Between the coils and the iron of a 400 V motor stator, each slot needs an insulating lining that leaves as much room for copper as it can: 54,000 a year. Measured from the motor's axis, the slot runs from the tooth tips' underside at 20.6 mm, where it is 7.5 mm wide, to a flat bottom at 28.3 mm with R2 corners; its flanks spread by 40°, its mouth is 2.4 mm wide, the corners under the tips, at flanks and mouth, are R0.5, and the stack is 60 mm long. Plastic caps on the teeth continue the flanks for 4.5 mm at both ends, a flat wedge 6.8 mm wide and 0.5 mm thick closes the mouth from inside, and no path from wire to iron may be shorter than 3 mm.

Film takes less room than a moulded lining, so I use 0.25 mm PET, cut on a steel-rule die and bent hot over a form of the slot's shape. Bent cold, it would spring open and be hard to slide into the slot.

The liner is 66 mm long. It stands 3 mm proud of the stack at each end and lies against the tooth caps there, so a wire has to creep at least 3 mm to reach iron.

The section follows flanks and bottom. Both edges turn in under the tooth tips and stop at the 2.4 mm mouth, which stays open for winding. The wedge then laps each edge by (6.8 - 2.4) / 2 = 2.2 mm, and the wedge's own thickness of insulation covers the mouth. Round the wedge's edge, along that lap and over the liner's edge to the rounded iron, the path is 0.5 + 2.2 + 0.25 + 0.2 = 3.15 mm.

CAD program (FreeCAD, mm):

```python
"""Slot liner. Its edges turn in under the tooth tips, where the wedge laps them."""

import math

import FreeCAD as App
import Part
from FreeCAD import Vector

LAMINATIONS = 120
LAMINATION_T = 0.5
SLOTS = 9
TOOTH_W, SLOT_MOUTH, SLOT_LIP, SLOT_LIP_R = 7, 2.4, 20.6, 0.5
SLOT_BOTTOM, SLOT_R = 28.3, 2  # flat with round corners, which leaves iron for the yoke and room for the coils
LINER_T = 0.25
LINER_OVERHANG = 3
STACK_L = LAMINATIONS * LAMINATION_T
LINER_L = STACK_L + 2 * LINER_OVERHANG
SLOT_PITCH = 360 / SLOTS


def slope(angle):
    return math.tan(math.radians(angle))


def round_corners(solid, x, radius):
    """Round the upright edges that stand at x."""
    edges = [
        e for e in solid.Edges
        if abs(e.CenterOfMass.x - x) < 1e-4 and abs(e.CenterOfMass.z - LINER_L / 2) < 1e-4
    ]
    return solid.makeFillet(radius, edges)


def slot_flank(inset, x):
    """How far the flank of a slot that lies along +X stands from its middle at x, drawn in by inset."""
    half = SLOT_PITCH / 2
    return x * slope(half) - (TOOTH_W / 2 + inset) / math.cos(math.radians(half))


def slot_room(inset, start):
    """Both flanks and the flat bottom of a slot, from start outward, drawn in by inset."""
    bottom, radius = SLOT_BOTTOM - inset, SLOT_R - inset
    near, far = slot_flank(inset, start), slot_flank(inset, bottom)
    points = [(start, -near), (bottom, -far), (bottom, far), (start, near), (start, -near)]
    face = Part.Face(Part.makePolygon([Vector(x, y, 0) for x, y in points]))
    return round_corners(face.extrude(Vector(0, 0, LINER_L)), bottom, radius)


def behind_tips(inset):
    """The slot up to the underside of the tooth tips, drawn in by inset."""
    start = SLOT_LIP + inset
    return round_corners(slot_room(inset, start), start, SLOT_LIP_R - inset)


mouth = Part.makeBox(
    4 * LINER_T, SLOT_MOUTH, LINER_L,
    Vector(SLOT_LIP - 2 * LINER_T, -SLOT_MOUTH / 2, 0),
)
liner = behind_tips(0).cut(behind_tips(LINER_T)).cut(mouth)

result = liner
Part.show(result)
```
